A roller carried beside a press tool's ram drives the strip feed. This part joins the roller to the ram. Distances: outwards from the ram's left face, rearwards (y) from its front, and upwards (z) from its height datum.

- Roller axis 38.5 mm out, at z 29.5, running front to back. The roller's shoulder seats at y 28. Its 6 mm stud is 16 mm long and takes an M6 nut 5.2 mm high.
- A lever moves behind y 29.
- For the first 11.5 mm out, the frame leaves a notch from y 13 to 29, above z 31.7 when the ram is at its lowest.
- Behind y 21, the ram's face can be drilled up to 9 mm deep between z 34 and 48. From y 14 to 21 it can be drilled 7 mm deep, or 8 mm above z 42.
- Load: up to 100 N across the roller, reversing each stroke, once a second.
- The roller must keep its place when the part is refitted.

Quantity: 1,000 a year.

The arm leaves the ram high enough to pass the frame's notch, then drops to the roller. Its root is 14 mm thick, 1 mm clear on each side of the notch, and 16.5 mm high from z 34, 2.3 mm above the notch floor. Even with all 100 N acting upright, 100 × 38.5 / 635 mm³ gives 6 MPa. Stiffness and screw room set the section, so plain C45 does, milled and blackened.

At the roller the front is cut back to leave 10 mm. The 16 mm stud then shows 6 mm for its nut.

One M5 screw runs through the arm into the ram. A counterbore leaves 19 mm under the head, so a 25 mm screw enters 6 mm. The drop of the arm keeps its head open to a key from the left. Two 4 mm dowels below it, at y 24 and y 17.5, both at z 37.5, fix the arm's place and its angle. With the rear one alone, the 5.5 mm screw hole would leave 0.25 mm of play, 6.8 mm from the dowel, and a refitted arm could tip the roller's axis 2.1° up or down.

Both dowels are 12 mm long. The rear one enters each part by 6 mm, in reamed holes 6.5 mm deep. The front one goes 8 mm into the arm and 4 mm into the ram, which has less room there. The ram's designer is asked for its hole: 4 mm, reamed, 5.5 mm deep. The drill's point takes that to 6.7 mm, within the 7 mm allowed. Each part has its two holes reamed in one setting, to keep their spacing.

CAD program (OpenSCAD, mm):

```openscad
// Cam arm. x runs to the right from the ram's middle, so the ram's left face is at -RAM_X;
// y runs back from the ram's front and z up from its height datum.

$fn = 96;

FINE = 0.03;
EDGE = 0.5;
eps = 0.01;

RAM_W = 28;
RAM_X = (RAM_W - FINE) / 2;
ARM_Y = [14, 28];
ARM_STEP_Y = 18;
ARM_STEP_X = -39.5;
ARM_ROOT = [34, 50.5];
ROLLER_X = -52.5;
ROLLER_Z = 29.5;
STUD_D = 6;

// Corners (x, z), counterclockwise seen from the front; the third number is the radius.
CAM_ARM = [[-RAM_X, ARM_ROOT[1]], [ARM_STEP_X, ARM_ROOT[1], 2],
           [ARM_STEP_X, ROLLER_Z + 6.5, 2.6], [ROLLER_X - 6, ROLLER_Z + 6.5, 2],
           [ROLLER_X - 6, ROLLER_Z - 6.5, 2], [-29, ROLLER_Z - 6.5, 2],
           [-29, ARM_ROOT[0], 2.6], [-RAM_X, ARM_ROOT[0]]];
// The part that stands forward of the step beside the roller.
ARM_FRONT = [[-RAM_X, ARM_ROOT[1]], [ARM_STEP_X, ARM_ROOT[1], 2],
             [ARM_STEP_X, ROLLER_Z - 6.5], [-29, ROLLER_Z - 6.5, 2],
             [-29, ARM_ROOT[0], 2.6], [-RAM_X, ARM_ROOT[0]]];

ARM_SCREW = [22, 44];
ARM_SCREW_D = 5.5;
ARM_SCREW_HEAD_D = 9.5;
ARM_DOWELS = [[24, 37.5, 6.5], [17.5, 37.5, 8.5]];  // y, z and depth; the ram has less room for the front one
ARM_DOWEL_D = 4;
ARM_GRIP = 19;

function unit(v) = v / norm(v);
function xy(p) = [p[0], p[1]];

// A polygon with square corners, rounded where a corner has a radius, and moved inwards by inset.
function outline(points, inset = 0) =
    let (n = len(points), steps = $fn / 4)
    [for (i = [0 : n - 1])
        let (p = xy(points[i]),
             u = unit(xy(points[(i + n - 1) % n]) - p),
             v = unit(xy(points[(i + 1) % n]) - p),
             side = u[1] * v[0] - u[0] * v[1],  // 1 at an outer corner, -1 at an inner one
             radius = len(points[i]) == 3 ? points[i][2] : 0)
        each radius == 0
            ? [p + side * inset * (u + v)]
            : [for (k = [0 : steps])
                  let (a = 90 * k / steps)
                  p + radius * (u + v) - (radius - side * inset) * (v * cos(a) + u * sin(a))]];

// An outline from y0 back to y1, with a chamfer around its front face.
module plate(points, y0, y1, edge = 0) {
    levels = edge > 0 ? [[y0, edge], [y0 + edge, 0], [y1, 0]] : [[y0, 0], [y1, 0]];
    rings = [for (l = levels) [for (p = outline(points, l[1])) [p[0], l[0], p[1]]]];
    n = len(rings[0]);
    last = len(rings) - 1;
    polyhedron(
        points = [for (ring = rings) each ring],
        faces = [
            [for (i = [n - 1 : -1 : 0]) i],
            [for (i = [0 : n - 1]) last * n + i],
            for (k = [0 : last - 1], i = [0 : n - 1])
                let (j = (i + 1) % n, a = k * n, b = a + n)
                each [[a + i, a + j, b + j], [a + i, b + j, b + i]]
        ],
        convexity = 4);
}

module rod(d, z0, z1) {
    translate([0, 0, z0]) cylinder(d = d, h = z1 - z0);
}

module arm_holes() {
    // stud
    translate([ROLLER_X, ARM_STEP_Y, ROLLER_Z]) rotate([-90, 0, 0])
        rod(STUD_D, -EDGE, ARM_Y[1] - ARM_STEP_Y + eps);

    // screw
    translate([ARM_STEP_X, ARM_SCREW[0], ARM_SCREW[1]]) rotate([0, 90, 0]) {
        rod(ARM_SCREW_D, -EDGE, -RAM_X - ARM_STEP_X + eps);
        rod(ARM_SCREW_HEAD_D, -EDGE, -RAM_X - ARM_STEP_X - ARM_GRIP);
    }

    // dowels
    for (p = ARM_DOWELS)
        translate([-RAM_X, p[0], p[1]]) rotate([0, -90, 0])
            rod(ARM_DOWEL_D, -EDGE, p[2]);
}

difference() {
    union() {
        plate(CAM_ARM, ARM_STEP_Y, ARM_Y[1]);
        plate(ARM_FRONT, ARM_Y[0], ARM_Y[1], EDGE);
    }
    arm_holes();
}
```
